Seven feet on each carrier, 280 a year, fasten tubes of 30 or 40 mm square to a 9.53 mm steel deck with M8 threads 76 mm apart and M8 × 20 socket screws. The worst loaded foot stands under a post that brings 1 kN down and a bending moment of 275 N m in line with the two screws, and a neighbouring tank leaves it a space of only 112 × 52 mm, centred on the post. Upright tubes are closed at the top by other steelwork and need an opening at the bottom while they are welded and coated.

To resist 275 N m, the foot leans on one edge and hangs on the far screw. With a plate 110 mm long, the lever from that screw to the edge is 38 + 55 = 93 mm. The 1 kN on the post takes off 55 N m, so the screw pulls with 2.37 kN, an easy load for M8. The length nearly fills the space, because every millimetre lowers that force.

Between the post's face and the pressed edge, the plate bends by (2.37 + 1) kN × 35 mm. At 50 mm wide and 9.53 mm thick that is 156 MPa, safe for S235. This thickness also lets the 20 mm screw use the deck's whole thread.

The screw heads stand 11 mm clear of a 40 mm post, which leaves room for the weld.

Blanks are laser cut with 6 mm corners and drilled in a jig: two 9 mm holes for the screws and a third in the middle to vent an upright tube. They are coated after welding.

The model, in build123d:

```python
"""Foot plate."""

from build123d import *

HEAVY = 9.53
CLEAR = {3: 3.4, 4: 4.5, 5: 5.5, 6: 6.6, 8: 9, 10: 11, 12: 13.5, 20: 22}  # clearance holes by thread
FOOT, FOOT_BOLTS = (110, 50), 38
x0 = -FOOT[0] / 2
x1 = FOOT[0] / 2
y0 = -FOOT[1] / 2
y1 = FOOT[1] / 2
t = HEAVY
r = 6
holes = [(CLEAR[8], x, 0) for x in (-FOOT_BOLTS, 0, FOOT_BOLTS)]

with BuildPart() as part:
    with BuildSketch():
        with Locations(((x0 + x1) / 2, (y0 + y1) / 2)):
            RectangleRounded(x1 - x0, y1 - y0, r) if r else Rectangle(x1 - x0, y1 - y0)
        for d, x, y in holes:
            with Locations((x, y)):
                Circle(d / 2, mode=Mode.SUBTRACT)
    extrude(amount=t)

result = part.part
```
